- Floor of a countertop ice shaver: carries the housing with its motor, and a loose bowl in front.
- Datum: table z = 0, x rearward from the housing's front, y from the middle. Sizes in mm.
- Housing rim: z 38, x 0 to 188, half width 78 narrowing to 68, wall 2.4. Its bosses for 4.2 screws start at (16, ±60.5, 94) and (160, ±33, 140).
- Bowl: centre x −115, underside z 30, flat to radius 44, then curving up at radius 30.
- Rubber feet: pads 3 high, plugs 13.5 × 8.
- Cord bush, near side, x 140, z 27: hole 12 with flats 10.8 apart, wall 2.4.
- Tapping screws at z 38: capacitor 3.5 at (122, 31); terminals 2.2 at (118, −44) and (118, −52).
- Machine 5 kg; hand push 50 N, forward, up to 390 above the table.
- Melt water outside, mains wiring and a motor needing air inside.
- 30,000 a year.

The push tries to tip the machine forward and bends the part between bowl and housing. Two legs therefore stand under the nose at x −156, with four more at x −97 and 162. They don't hold the machine by themselves: 50 N at 390 mm is 19.5 N·m, while 49 N of weight, centred near x 35, resists with only 9.4 N·m about the front legs, so on plain feet it tips at about 24 N. The feet's designer is therefore asked to make the two rear ones suction cups 30 mm across, glued into their sockets: the missing 10.1 N·m over 318 mm asks 16 N of each, and half a vacuum gives 35 N. With the usual plug, and 3 mm high when pressed flat, they fit the same legs as the other feet and lie 9 mm below the skirt. A tab on each lets air in before the machine is lifted. They need a smooth counter and a firm press on the machine's rear before use, which the instructions must ask for; on a rough counter it still tips at 24 N. Lengthwise ribs as deep as the skirt, 1.2 mm thick with a 2 mm pair behind the window, carry the bending back under the housing.

Mains wiring calls for flame-retardant ABS. It is injection moulded with an open underside, 2.4 mm walls and draft on legs, ribs and posts. Hollow posts rise to z 94 and 140 to meet the housing's bosses, so the screws go in from below.

A 3 mm ledge stands inside the housing's rim with 0.3 mm of play; it locates the housing and keeps water off the deck. A ring 1.5 mm high at radius 53.5 centres the bowl on its curve. Seven slots of 3.5 × 80 mm let air in.

The model, in CadQuery:

```python
"""Base."""

import math
import cadquery as cq

WALL = 2.4  # of housing and base
PLINTH = 38  # top of the base under the housing
HOUSING_L = 188
HOUSING_HALF, SIDE_TAPER, HOUSING_R = 78, 3, 5
POSTS = [(16, 60.5, 94), (160, 33, 140)]  # x, y, z where base and housing are screwed together
SKIRT, DECK, BASE_DRAFT = 12, 30, 1.5
BASE_SIDE = [(-171.5, 52), (10, 75), (176, 65)]  # x, half width
NOSE_R, TAIL_R, STEP_X = 34, 10, -7
WINDOW_X, WINDOW = -32, (32, 82)
SEAT_R, SEAT_H = 53.5, 1.5  # ring that centres the bowl
LEGS, LEG_D = [(-97, 52), (162, 52)], 18  # the rear legs stand clear of the skirt; their feet are to be suction cups, glued in
LEGS += [(-156, 25)]  # under the nose, where they take the push on the lever
LEDGE_H, LEDGE_W, LEDGE_PLAY = 3, 2.2, 0.3
FOOT_H = 3
SOCKET_D = 13
CORD_AT, CORD_D, BUSH_CUT = (140, 27), 6.8, (12, 10.8)  # standard strain-relief hole with two flats
CORD_UP = (140, -42)  # where the cord rises into the housing
RIBS_X, RIB_T, RIB_H = (-135, -75, 34, 100), 1.4, 9
SPAR_T, RAIL_T, SPAR_END, SPAR_DRAFT = 1.2, 2, 38, 0.5  # lengthwise ribs, at their lower edges: thin under the nose, thick behind the window
VENT_AT, VENTS, VENT_PITCH, VENT = (67, -16), 7, 8, (3.5, 80)  # away from the live tabs of the switches in the housing's far wall
CAPACITOR_AT, CAPACITOR_EAR, STRIP_AT, POLE = (122, 0), 31, (118, -48), 8
BOWL_X = -115


def slope(angle):
    return math.tan(math.radians(angle))


def both_sides(places):
    return [(x, s * y, *rest) for x, y, *rest in places for s in (-1, 1)]


def flare(wire, height, angle):
    """A solid that stands on the wire and widens towards its top."""
    top = wire.offset2D(height * slope(angle), "intersection")[0]
    return cq.Solid.makeLoft([wire, top.moved(cq.Location((0, 0, height)))])


def base_side():
    """The plane of the near wall at the cord's hole."""
    arc = cq.Edge.makeThreePointArc(*[cq.Vector(x, -y, 0) for x, y in BASE_SIDE])
    centre = arc.arcCenter()
    y = centre.y - math.sqrt(arc.radius() ** 2 - (CORD_AT[0] - centre.x) ** 2)
    out = (cq.Vector(CORD_AT[0], y, 0) - centre).normalized()
    along = cq.Vector(-out.y, out.x, 0)
    rise = CORD_AT[1] - SKIRT
    origin = cq.Vector(CORD_AT[0], y, CORD_AT[1]) - out * (rise * slope(BASE_DRAFT))
    return cq.Plane(origin, along, out + cq.Vector(0, 0, slope(BASE_DRAFT)))


def base_form(inset=0):
    near = [(x, -y) for x, y in BASE_SIDE]
    far = BASE_SIDE[::-1]
    plan = (
        cq.Sketch()
        .arc(*near)
        .segment(near[-1], far[0])
        .arc(*far)
        .segment(far[-1], near[0])
        .assemble()
        .vertices("<X")
        .fillet(NOSE_R)
        .reset()
        .vertices(">X")
        .fillet(TAIL_R)
        .reset()
    )
    if inset:
        plan = cq.Sketch().face(plan.wires().val().offset2D(-inset)[0])
    form = cq.Workplane(origin=(0, 0, SKIRT)).placeSketch(plan).extrude(PLINTH - SKIRT - inset, taper=BASE_DRAFT)

    # the step down to the nose, round at its corners
    x, z, height = STEP_X + inset + 20, DECK - inset, PLINTH - DECK + 1
    raised = cq.Sketch().rect(40, 2 * (BASE_SIDE[1][1] + 0.5 - inset)).vertices().fillet(8 - inset).reset()
    nose = (
        cq.Workplane(origin=(x - 200, 0, z))
        .box(200, 200, height, centered=(False, True, False))
        .cut(cq.Workplane(origin=(x, 0, z)).placeSketch(raised).extrude(height, taper=BASE_DRAFT))
    )
    return form.cut(nose)


def base_window(grow=0):
    plan = cq.Sketch().rect(WINDOW[0] + 2 * grow, WINDOW[1] + 2 * grow).vertices().fillet(1 + grow).reset()
    wire = plan.wires().val().moved(cq.Location((WINDOW_X, 0, SKIRT)))
    return flare(wire, DECK - SKIRT - grow / 2, 0.7)


def base_posts(inset=0):
    posts = []
    for x, y, top in both_sides(POSTS):
        height = top - PLINTH + WALL
        length = height - inset + bool(inset)
        posts.append(cq.Solid.makeCone(7 - inset + height * slope(1), 7 - inset, length, cq.Vector(x, y, top - inset - length)))
    return cq.Workplane().newObject(posts)


def ledge_plan(inset, tail, corner):
    half = [(x, min(HOUSING_HALF - x * slope(SIDE_TAPER) - WALL - LEDGE_PLAY, BASE_SIDE[1][1] - 1.2) - inset) for x in (WALL + LEDGE_PLAY + inset, 30, tail)]
    points = [(x, -y) for x, y in half] + half[::-1]
    return (
        cq.Sketch()
        .polygon(points + points[:1])
        .vertices("<X")
        .fillet(HOUSING_R - WALL)
        .reset()
        .vertices(">X")
        .fillet(corner)
        .reset()
    )


def base_ledge():
    """It stands inside the housing's rim: it locates the housing, keeps water off the deck and floors the overhang at the tail"""
    outer = ledge_plan(0, HOUSING_L - WALL - LEDGE_PLAY, HOUSING_R - WALL)
    inner = ledge_plan(LEDGE_W, BASE_SIDE[-1][0] - LEDGE_H, TAIL_R).wires().val().moved(cq.Location((0, 0, PLINTH)))
    return (
        cq.Workplane(origin=(0, 0, PLINTH))
        .placeSketch(outer)
        .extrude(LEDGE_H, taper=7)
        .cut(flare(inner, LEDGE_H, BASE_DRAFT))
    )


def cord_hole():
    r, flat = BUSH_CUT[0] / 2, BUSH_CUT[1] / 2
    x = math.sqrt(r**2 - flat**2)
    wire = (
        cq.Workplane(base_side())
        .workplane(offset=-WALL / 2)
        .moveTo(-x, -flat)
        .lineTo(x, -flat)
        .threePointArc((r, 0), (x, flat))
        .lineTo(-x, flat)
        .threePointArc((-r, 0), (-x, -flat))
        .close()
        .val()
    )
    face = cq.Face.makeFromWires(wire)
    inward, outward = [cq.Solid.extrudeLinear(face, cq.Vector(0, y, 0)) for y in (8, -8)]
    return cq.Workplane(obj=inward).union(cq.Workplane(obj=outward))


def base_spars():
    """As deep as the skirt, they carry the push on the lever from the front legs, past the window and the step, to under the housing"""
    middle_leg, _, nose_leg = LEGS
    corner = (WINDOW_X - (WINDOW[0] + WALL) / 2, (WINDOW[1] + WALL) / 2)
    rail = WINDOW[1] / 2 + WALL - RAIL_T / 2  # flush with the window's wall
    runs = [(nose_leg, corner, SPAR_T), ((WINDOW_X, rail), (SPAR_END, rail), RAIL_T), (middle_leg, (SPAR_END, middle_leg[1]), SPAR_T)]
    spars = []
    for (x0, y0), (x1, y1), width in runs:
        length, angle = math.hypot(x1 - x0, y1 - y0), math.degrees(math.atan2(y1 - y0, x1 - x0))
        slot = cq.Workplane(origin=((x0 + x1) / 2, (y0 + y1) / 2, SKIRT)).slot2D(length + width, width, angle).val()
        spar = flare(slot, PLINTH - SKIRT, SPAR_DRAFT)
        spars += [spar, spar.mirror("XZ")]
    return cq.Workplane().newObject(spars)


under = cq.Workplane("XZ", origin=(0, HOUSING_HALF, 0))
for x in RIBS_X:
    top = (DECK if x < STEP_X else PLINTH) - WALL
    upper, lower = RIB_T / 2, RIB_T / 2 - RIB_H * slope(1)
    under = under.polyline([(x - lower, top - RIB_H), (x + lower, top - RIB_H), (x + upper, top), (x - upper, top)]).close()
under = under.extrude(2 * HOUSING_HALF).union(base_spars()).intersect(base_form(WALL / 2))

base = (
    base_form()
    .cut(base_form(WALL))
    .union(under)
    .union(base_ledge())
    .union(cq.Workplane(obj=base_window(WALL)))
    .cut(cq.Workplane(obj=base_window()))
)

lean = SEAT_H * slope(5)
seat = (
    cq.Workplane("XZ", origin=(BOWL_X, 0, DECK))
    .polyline([(SEAT_R, 0), (SEAT_R + 2, 0), (SEAT_R + 2 - lean, SEAT_H), (SEAT_R + lean, SEAT_H)])
    .close()
    .revolve(360, (0, 0, 0), (0, 1, 0))
)
base = base.union(seat)

for x, y in both_sides(LEGS):
    height = (DECK if x < STEP_X else PLINTH) - WALL - FOOT_H
    foot = cq.Vector(x, y, FOOT_H)
    base = base.union(cq.Solid.makeCone(LEG_D / 2, LEG_D / 2 + height * slope(0.6), height, foot))
    base = base.cut(cq.Solid.makeCone(SOCKET_D / 2, SOCKET_D / 2 - height * slope(0.6), height, foot))

base = base.union(base_posts()).cut(base_posts(WALL))
for x, y, top in both_sides(POSTS):
    base = base.cut(cq.Solid.makeCylinder(2.25, WALL, cq.Vector(x, y, top - WALL)))

for (x, y), pilot in [((CAPACITOR_AT[0], CAPACITOR_AT[1] + CAPACITOR_EAR), 2.7), *[((STRIP_AT[0], STRIP_AT[1] + s * POLE / 2), 1.7) for s in (-1, 1)]]:
    bottom = cq.Vector(x, y, PLINTH - 10)
    base = base.union(cq.Solid.makeCone(1.35 * pilot, 1.35 * pilot + 0.2, 10, bottom))
    base = base.cut(cq.Solid.makeCylinder(pilot / 2, 10, bottom))

vents = (
    cq.Workplane(origin=(*VENT_AT, PLINTH))
    .rarray(VENT_PITCH, 1, VENTS, 1)
    .slot2D(VENT[1], VENT[0], 90)
    .extrude(-WALL)
)
cord_up = cq.Workplane(origin=(*CORD_UP, PLINTH)).circle(CORD_D / 2 + 1.5).extrude(-WALL)
base = base.cut(vents).cut(cord_up).cut(cord_hole())

result = base
```
